This is the left shell of a pistol grip that leads a robot arm; a right shell meets it at y = 0 (left is -y). Datum: the trigger drive's axis, x = 0 on its front face, x forward, z toward the trigger.

The drive is 57 across behind x = 0 and has an M3 thread in its face at y -25, z 0. Its output, 34 across, turns in front, with a pinion and screw out to x = 13, inside a fixed spigot 41 across that ends at x = 1.5. Behind x = -11 a separate sleeve covers it; the sleeve's tab, 8 thick, has a screw hole at x -20, z 41.

Two 3 mm rods at y = 0 guide the trigger: at x -6 from z 37 to 67, and at x 10 from z 7 to 67. A spring on the longer one presses down at z 26.5 with 11 N. The trigger is 14 wide and moves 6 mm toward -z.

Adult hands, rough handling, up to 100 N at the grip's end, x = 106. 300 a year.

A curved hollow grip with rod seats and screw posts inside would need a costly mould, so at this volume it is sintered in PA12. The wall is about 2.5 mm. The grip is 30 wide across both shells and roughly 36 deep where the fingers close.

Both rods lie in the seam. Each shell has half-round seats at their ends, 3.2 across. Sintering holds only about ±0.2 mm, so in seats 0.03 under size, meant to nip the rods as the handle closes, they might sit loose or, where the seats come out 2.77 across, ride on the edges and hold the seam over 1 mm open until the screws force them in. Drawn at 3.2, the tightest seat still comes out 3.0 across. The seats are open at their top ends, which leaves room for a rod that is a little long. The rods are set in the right shell's seats with a drop of epoxy, kept clear of the trigger, which takes up the play. Another seat takes the spring.

The shell wraps the drive by 11 mm and is screwed to its face. 100 N at 106 mm is 10.6 N m. Prised over the rim, 28.5 mm from the screws, that is about 190 N for each shell's screw. The hole is therefore stepped for a headed metal limiter, which spreads the load to about 10 MPa and stops the nylon from creeping under the screw. Three more screws, with sunk heads, close the seam. A hole beside the tab takes a threaded insert.

CAD program (CadQuery, mm):

```python
"""Handle left. The trigger drive is J7 here, and its front face, the brief's x = 0, lies at x = 88; y and z are the brief's."""

import math
import cadquery as cq

PRESS = 0.03
SPIGOT_LENGTH, OUTPUT_PROUD = 1.5, 2
WRIST_D, WRIST_SPIGOT, WRIST_HEAD, WRIST_MOUNT_PCD = 57, 41, 34, 50
J7_FACE = 88
SHELL_WALL = 2.5
DRUM_R, DRUM_X = 31, (77, 92)  # the sleeve's back, its seam with the shells, the drum's end
HEAD_HALF, HEAD_X, HEAD_Z = 16.5, (57, 104.5), (34, 81)
HEAD_CHIN = (18, 8, 10, 14)  # the head's front runs out into the grip: its foot, how far back and how high, and its radius
GRIP_ROWS = [  # x, half width, back, front, corner radius
    (89, 22, -29, 29, 14), (96, 17, -27, 35, 12), (103, 15.3, -17, 32, 10), (110, 15, -14, 24, 10),
    (117, 15, -16, 19, 10), (124, 15, -19.5, 15, 10), (131, 15, -23.5, 12, 10), (138, 15, -28, 8.5, 10),
    (145, 15, -31.5, 5.5, 10), (152, 15, -35, 2, 10), (159, 15, -38, -1, 10), (166, 15, -40.5, -4.5, 10),
    (173, 15, -42.5, -7.5, 10), (180, 15, -44.5, -10, 10), (187, 15.5, -46, -10.5, 9), (194, 16, -47, -10.5, 8), (201, 16, -48, -10.5, 8),
]
HEEL, HEEL_ANGLE = (193, -14), 21
LEDGE_X, LEDGE_Z = (128, 131), 17.5
SHELL_SCREWS = [(67.5, 73.5), (91, 71), (184.5, -16)]
SCREW_CLEAR, SCREW_BORE = 3.4, 6  # M3, ISO 4762 heads
TAB_SCREW, TAB_HALF = (68, 41), 4
LIMITER, LIMITER_FLANGE = (3.2, 5, 2), (7, 0.5)  # under the two screws that hold the shells on J7
BLADE_HALF = 7
TRIGGER_TRAVEL = 6
ROD_D, ROD_TOP, ROD_SEAT, RODS = 3, 67, 4, ((82, 30), (98, 60))  # guide rods: x and length
GUIDE_Z = (ROD_TOP - RODS[1][1] + ROD_SEAT + TRIGGER_TRAVEL, ROD_TOP - ROD_SEAT)
GUIDE_LUG, SPRING_SEAT = 6, 3
SPRING_Z = GUIDE_Z[0] + GUIDE_LUG + 0.5 + SPRING_SEAT
HANDLE_SCREWS = [(WRIST_MOUNT_PCD / 2, 0), (-WRIST_MOUNT_PCD / 2, 0)]


def left(y):
    """The plane y to the left of the middle, looking left; it is drawn in x and z."""
    return cq.Workplane("XZ", origin=(0, -y, 0))


def across(x):
    """The plane at x, looking along the handle; it is drawn in y and z."""
    return cq.Workplane("YZ", origin=(x, 0, 0))


def level(z):
    return cq.Workplane("XY", origin=(0, 0, z))


def heel(inset):
    angle = math.radians(HEEL_ANGLE)
    return cq.Workplane(cq.Plane((HEEL[0] - inset, 0, HEEL[1]), (0, 1, 0), (math.cos(angle), 0, -math.sin(angle))))


def outline(*nodes):
    """A sketch through corners (x, y) or (x, y, radius)."""
    corners = [node[:2] for node in nodes]
    sketch = cq.Sketch().polygon(corners + corners[:1])
    for node in nodes:
        if len(node) == 3:
            x, y, r = node
            sketch = sketch.reset().vertices(cq.selectors.NearestToPointSelector((x, y, 0))).fillet(r)
    return sketch.reset()


def drill(plane, points, d, depth):
    return plane.pushPoints(points).circle(d / 2).extrude(-depth)


def drum(inset):
    """Round about the module, drawn out to the head."""
    r, half, top = DRUM_R - inset, HEAD_HALF - inset, HEAD_Z[0]
    angle = math.atan2(top, half) - math.acos(r / math.hypot(half, top))
    y, z = r * math.cos(angle), r * math.sin(angle)
    return (
        across(DRUM_X[0])
        .moveTo(y, z)
        .lineTo(half, top)
        .lineTo(-half, top)
        .lineTo(-y, z)
        .threePointArc((0, -r), (y, z))
        .close()
        .extrude(DRUM_X[1] - DRUM_X[0])
        .faces(">X")
        .edges("not >Z")
        .fillet(3)
    )


def grip_section(x, y, z0, z1, r):
    """A rounded rectangle across the grip, as a wire."""
    corners = [cq.Vector(*p) for p in ((-y, z0, 0), (y, z0, 0), (y, z1, 0), (-y, z1, 0))]
    sides = [cq.Edge.makeLine(a, b) for a, b in zip(corners, corners[1:] + corners[:1])]
    face = cq.Face.makeFromWires(cq.Wire.assembleEdges(sides))
    for corner in corners:
        vertex = min(face.Vertices(), key=lambda v: (v.Center() - corner).Length)
        face = face.fillet2D(r, [vertex])
    return face.moved(cq.Location(across(x).plane)).outerWire()


def grip(inset):
    sections = [
        grip_section(x, half - inset, back + 1.25 * inset, front - 1.15 * inset, radius - inset)
        for x, half, back, front, radius in GRIP_ROWS
    ]
    beyond = heel(inset).rect(200, 200).extrude(100)
    return cq.Workplane(obj=cq.Solid.makeLoft(sections)).cut(beyond)


def head(inset):
    (back, front), top, (foot, run, rise, radius) = HEAD_X, HEAD_Z[1], HEAD_CHIN
    side = outline(
        (back + inset - 2, foot),
        (front - run - inset, foot),
        (front - inset, foot + rise, radius - inset),
        (front - inset, top - 4 - inset, 8 - inset),
        (back + inset + 18, top - inset, 60),
        (back + inset + 1, top - inset, 7 - inset),
    )
    half = HEAD_HALF - inset
    return left(-half).placeSketch(side).extrude(2 * half).faces("|Y").edges("not <Z").fillet(3.5 - inset)


def handle():
    """Both shells as one body."""
    seam = DRUM_X[0]
    wide = 2 * HEAD_HALF - 2
    stock = grip(0).faces("%PLANE").faces(">X").edges().fillet(2.5)
    ledge = outline((LEDGE_X[0], 8), (LEDGE_X[1] + 5, 8), (LEDGE_X[1], 13, 3), (LEDGE_X[1] - 0.5, LEDGE_Z, 1), (LEDGE_X[0], LEDGE_Z, 1))
    body = (
        drum(0.01)
        .union(head(0))
        .union(stock)
        .union(left(-BLADE_HALF - 1.5).placeSketch(ledge).extrude(2 * BLADE_HALF + 3))
        .cut(head(SHELL_WALL))
        .cut(grip(SHELL_WALL))
        .cut(cq.Workplane(origin=(seam - 40, -40, -40)).box(40, 80, 40 + HEAD_Z[0], centered=False))
        .cut(drill(across(J7_FACE), [(0, 0)], WRIST_D + 0.2, J7_FACE - seam + 1))
        .cut(drill(across(J7_FACE + SPIGOT_LENGTH + 0.7), [(0, 0)], WRIST_SPIGOT + 0.5, 3))
        .cut(drill(across(J7_FACE + OUTPUT_PROUD + 0.5), [(0, 0)], WRIST_HEAD + 1, 3))
    )

    blade_x = (HEAD_X[1] - 4, LEDGE_X[0] - 0.3)
    blade = cq.Workplane(origin=(blade_x[0], -BLADE_HALF - 0.4, 0)).box(blade_x[1] - blade_x[0], 2 * BLADE_HALF + 0.8, 59.5, centered=False)
    body = body.cut(blade)

    for point, half in zip(SHELL_SCREWS + [TAB_SCREW], (wide / 2, wide / 2, 10, wide / 2)):
        body = body.union(left(-half).pushPoints([point]).circle(8.5 / 2).extrude(2 * half))
    body = body.cut(drill(left(TAB_HALF), [TAB_SCREW], 12, 2 * TAB_HALF))

    for x, length in RODS:
        seats = (
            cq.Workplane()
            .pushPoints([(x, 0, ROD_TOP - length - 1.2), (x, 0, GUIDE_Z[1])])
            .box(5.4, wide - 1, ROD_SEAT + 1.2, centered=(True, True, False))
        )
        body = body.union(seats)
        body = body.cut(drill(level(ROD_TOP + 2), [(x, 0)], ROD_D + 0.2, length + 2))  # the rod's seats, with play for sintering and open at the top; epoxy holds the rod

    spring_x = RODS[1][0]
    spring_seat = cq.Workplane(origin=(spring_x, 0, SPRING_Z - SPRING_SEAT)).box(5.4, wide - 1, SPRING_SEAT, centered=(True, True, False))
    return (
        body.union(spring_seat)
        .cut(drill(level(SPRING_Z), [(spring_x, 0)], ROD_D + 0.4, SPRING_SEAT))
        .cut(drill(across(J7_FACE + LIMITER[2]), HANDLE_SCREWS, LIMITER[1] - PRESS, LIMITER[2]))
        .cut(drill(across(J7_FACE + LIMITER[2] + 8), HANDLE_SCREWS, LIMITER_FLANGE[0] + 0.3, 8))
        .cut(drill(heel(0), [(0, -18)], 3, 1.2))
        .cut(drill(heel(0), [(0, -28)], 8, 0.8))
    )


def make_handle_left():
    return (
        handle()
        .cut(left(0).rect(600, 600).extrude(-100))
        .cut(drill(left(7), SHELL_SCREWS, SCREW_CLEAR, 7))
        .cut(drill(left(7 + 15), SHELL_SCREWS, SCREW_BORE, 15))
        .cut(drill(left(TAB_HALF + 7), [TAB_SCREW], 4, 7))
    )


result = make_handle_left()
```
